We need the rigid ring that lines up two KF25 vacuum flanges, sets their gap and carries a replaceable O-ring around its outside. Measured from the ring's middle plane, the flange faces must stop at ±1.95 mm; each has a recess 26.2 mm across and 2.5 mm deep, with its edge broken 0.2 mm. The O-ring has a bore of 27.94 ± 0.3 mm and a cord of 5.33 mm, must stay on during handling and must come off by thumb.

The clamp can press the flanges together with 3,000 N, and the pipes' 24 mm bore must stay clear. Expect high vacuum, weekly handling and bakes at 180 °C. We make 50,000 a year, so stock and machining time count.

Both flanges must locate on one axis, so I turn the whole ring in one chucking, from 304 stainless tube. Tube saves drilling and most of the waste of solid bar. The thin wall is never gripped.

A sleeve of 26 mm outside and 25 mm bore gives 0.2 mm of play in the recesses and clears the pipe. It is 8 mm long, so each spigot stands 2.05 mm beyond the rib and stops 0.45 mm short of the recess floor. The 3.9 mm rib therefore sets the gap. Even at the seat, 73 mm² of steel lies straight between the flange faces, or 41 MPa at 3,000 N.

The rim is hollowed to a 2.7 mm radius with its root at 28.3 mm, which grips even a 28.24 mm O-ring. Lips at 29.2 mm make the O-ring stretch 4.5% to escape, and their 0.25 mm outer radii protect the rubber. Root radii of 0.1 mm fit inside the flanges' broken edges.

The part in FreeCAD (millimetres):

```python
"""Centering ring. A thin sleeve with a rib round its middle; the rib's rim is hollowed to seat the O-ring."""

import FreeCAD as App
import Part
from FreeCAD import Vector

BORE = 25
SPIGOT_D = 26  # ISO 2861 KF25: enters the flange's recess, 26.2 x 2.5 deep
WIDTH = 8  # over both spigots
RIB_W = 3.9  # ISO 2861: the gap at which the flanges stop
RIB_D = 29.2  # over the lips of the seat
LIP_R = 0.25
SEAT_D = 28.3  # root of the seat: stretches the O-ring by 1.3%
SEAT_R = 2.7
ROOT_R = 0.1  # between spigot and stop face: clears the edge of the flange's recess
EDGE = 0.1  # chamfers on the spigots' ends


def circles(shape, diameter, z):
    """The circular edges of this diameter at heights z and -z."""
    return [
        e for e in shape.Edges
        if isinstance(e.Curve, Part.Circle)
        and abs(e.Curve.Radius - diameter / 2) < 0.001
        and abs(abs(e.Curve.Center.z) - z) < 0.001
    ]


spigots = Part.makeCylinder(SPIGOT_D / 2, WIDTH, Vector(0, 0, -WIDTH / 2))
rib = Part.makeCylinder(RIB_D / 2, RIB_W, Vector(0, 0, -RIB_W / 2))
bore = Part.makeCylinder(BORE / 2, WIDTH + 2, Vector(0, 0, -WIDTH / 2 - 1))
ring = spigots.fuse(rib).cut(bore).removeSplitter()

ring = ring.makeChamfer(EDGE, circles(ring, BORE, WIDTH / 2) + circles(ring, SPIGOT_D, WIDTH / 2))
ring = ring.makeFillet(ROOT_R, circles(ring, SPIGOT_D, RIB_W / 2))
ring = ring.makeFillet(LIP_R, circles(ring, RIB_D, RIB_W / 2))

seat = Part.makeTorus(SEAT_D / 2 + SEAT_R, SEAT_R)
ring = ring.cut(seat)

result = ring
Part.show(result)
```
